The coffee robot carries a cup, sets it on a shelf and leaves it there, with no powered gripper. Please design what holds the cup.

The cup is 84 mm over its rim and 78 mm below it, tapering to 56 mm at the foot, 130 mm lower. Full, it weighs 0.5 kg.

Datum: the level tool axis, at the tool adapter's face. The adapter has a pocket 17 mm deep and 8.4 mm high, with a flat floor 28 mm wide, 5 mm below the axis. Two M4 screws come up through that floor 10 mm behind the face, at 5 mm to the left and 3.5 mm to the right as one looks out from the adapter, and reach 7 mm past it. Behind the adapter a 77 mm barrel lies on the tool axis and must stay off the shelf.

Coffee and cleaning cloths touch the part daily. 300 a year.

An open fork can leave the cup without moving parts. The cup hangs by its rim in an eye 78 mm wide at the top, milled to the cup's taper so that it stands upright. The mouth is 64 mm wide. The cup reaches that width 47 mm above its foot, so the fork goes down below there and draws back.

A straight plate would then leave the barrel only about 6 mm over the shelf. A 45° crank puts the ring 30 mm below the tool axis and raises that to 38 mm.

The part is laser cut from 8 mm 5052 plate, which fits the pocket and takes 7 mm of M4 thread. This alloy bends cold, here round a 12 mm inside radius. The unequal screw offsets let the holder go on only one way up. Powder coat makes it easy to wipe. Left square by the laser, the plate's edges would catch cloths and fingers, and the coat would wear through there first. So the long edges and the eye's are broken by 0.5 mm before coating, which leaves the cup's rim a flat 2.5 mm wide to hang on. The break runs on along the tongue, which still lies on 27 mm of the pocket's floor; only the tongue's end, deep in the pocket, stays square.

The model, in CadQuery:

```python
"""Cup holder. A cranked fork whose eye has the cup's taper. x runs out from the adapter's face, z up from the tool axis."""

import math
import cadquery as cq

HOLDER_W, HOLDER_NECK, HOLDER_CRANK, HOLDER_DROP, HOLDER_REACH, HOLDER_RING = 28, 14, 45, 30, 138, 88
HOLDER_T, HOLDER_R = 8, 12  # a stock plate and its bend radius
HOLDER_HOLE, HOLDER_MOUTH = 78, 64  # lowered to the cup's foot, the fork draws back from it
HOLDER_TOP = 3
HOLDER_TONGUE = 16.5
HOLDER_BREAK = 0.5  # on the edges that hands and cloths touch, before coating
HOLDER_SCREWS = ((-10, 5), (-10, -3.5))
CUP_FOOT = 56
CUP_H = 132
CUP_LIP = 2
CUP_TAPER = (HOLDER_HOLE - CUP_FOOT) / (CUP_H - CUP_LIP)  # on the diameter


def slope(angle):
    return math.tan(math.radians(angle))


HOLDER_SEAT = HOLDER_TOP - HOLDER_T
HOLDER_KNEE = HOLDER_NECK + (HOLDER_TOP + HOLDER_DROP) / slope(HOLDER_CRANK)
HOLDER_EYE = HOLDER_HOLE - CUP_TAPER * HOLDER_T


def eye_cone(bottom, top, z, height):
    return cq.Workplane(obj=cq.Solid.makeCone(bottom / 2, top / 2, height, pnt=cq.Vector(HOLDER_REACH, 0, z)))


# The eye's two edges; the sinks are deep enough to run out in its taper
EYE_BREAKS = [eye_cone(HOLDER_HOLE - 2 * HOLDER_BREAK, HOLDER_HOLE + 2 * HOLDER_BREAK, -HOLDER_DROP - 2 * HOLDER_BREAK, 2 * HOLDER_BREAK),
              eye_cone(HOLDER_EYE + 2 * HOLDER_BREAK, HOLDER_EYE - 2 * HOLDER_BREAK, -HOLDER_DROP - HOLDER_T, 2 * HOLDER_BREAK)]


def holder_plan(start, eye):
    length, height = HOLDER_REACH - start, 4 * HOLDER_DROP
    return (
        cq.Workplane("XY", origin=(HOLDER_REACH, 0, -height / 2))
        .circle(HOLDER_RING / 2)
        .extrude(height)
        .moveTo(-length / 2, 0)
        .rect(length, HOLDER_W)
        .extrude(height)
        .edges("|Z")
        .filter(lambda edge: 0 < edge.Center().x < HOLDER_REACH)
        .fillet(20)
        .moveTo(HOLDER_RING / 2, 0)
        .rect(HOLDER_RING, HOLDER_MOUTH)
        .cutBlind(height)
        .edges("|Z")
        .edges(">X")
        .fillet(2)
        .moveTo(0, 0)
        .circle(eye / 2)
        .cutBlind(height)
    )


def holder_side():
    t, lean, end = HOLDER_T, HOLDER_T * slope(HOLDER_CRANK / 2), HOLDER_REACH + HOLDER_RING
    inner = [(HOLDER_NECK - lean, HOLDER_SEAT), (HOLDER_KNEE, -HOLDER_DROP)]
    outer = [(HOLDER_KNEE - lean, -HOLDER_DROP - t), (HOLDER_NECK, HOLDER_TOP)]
    side = (
        cq.Workplane("XZ", origin=(0, HOLDER_RING, 0))
        .polyline([(-HOLDER_TONGUE, HOLDER_TOP), (-HOLDER_TONGUE, HOLDER_SEAT), inner[0], outer[0],
                   (end, -HOLDER_DROP - t), (end, -HOLDER_DROP), inner[1], outer[1]])
        .close()
        .extrude(2 * HOLDER_RING)
    )
    for corners, radius in ((inner, HOLDER_R), (outer, HOLDER_R + t)):
        for x, z in corners:
            side = side.edges(cq.selectors.NearestToPointSelector((x, 0, z))).fillet(radius)
    return side


part = holder_side().intersect(holder_plan(-HOLDER_TONGUE, HOLDER_EYE - 1))
# The long edges on both sides; the bend lines, the tongue's end and the eye are centred on y = 0
part = part.edges("not |Z").filter(lambda edge: abs(edge.Center().y) > 1).chamfer(HOLDER_BREAK)
part = part.cut(eye_cone(HOLDER_EYE, HOLDER_HOLE, -HOLDER_DROP - HOLDER_T, HOLDER_T))
for sink in EYE_BREAKS:
    part = part.cut(sink)

result = (
    part.copyWorkplane(cq.Workplane("XY", origin=(0, 0, HOLDER_TOP)))
    .pushPoints(HOLDER_SCREWS)
    .hole(4)  # M4, tapped through
)
```
